Two of these tie together the bottle hulls of a children's catamaran, whose axes lie 112 mm apart. Measured from the part's middle, it rests on adhesive pads centred 56 mm to either side, each 28 mm along the part and 17 mm across it. On top, at the middle, a pad 10 mm along the part and 15 mm across it carries a lengthwise deck. The part must not reach past the hulls' outer sides, 88.5 mm from the middle. A thumb pressing batteries into place can put 10 N on its middle. It gets splashed, and children handle its edges and ends. The boat should stay light. The yearly need is 40,000.

This is a small beam with flat faces for adhesive, so a strip of maple veneer with the grain along it is enough.

The width is 17 mm, to match the pads. The length is 150 mm, which carries the stick 5 mm past the pads' outer edges and keeps it 13.5 mm inside the hulls' sides.

Thickness follows from the thumb. 10 N over 112 mm gives 280 N·mm. At 1.6 mm the section modulus is 17 × 1.6² / 6 = 7.25 mm³ and the stress 39 MPa. At 1 mm it would be 99 MPa, about what dry maple breaks at. The stick still bends some 4 mm under that push, which I accept.

The ends are full half-rounds, so there are no corners to catch a hand. The pads' corners show past them by less than 1 mm. Routing keeps the edges pale where a laser would brown them, and tumbling then takes off the sharpness.

The model, in CadQuery:

```python
"""Cross stick."""

import cadquery as cq

STICK_L, STICK_W, STICK_T = 150, 17, 1.6

stick = cq.Workplane("XY").slot2D(STICK_L, STICK_W).extrude(STICK_T)

result = stick
```
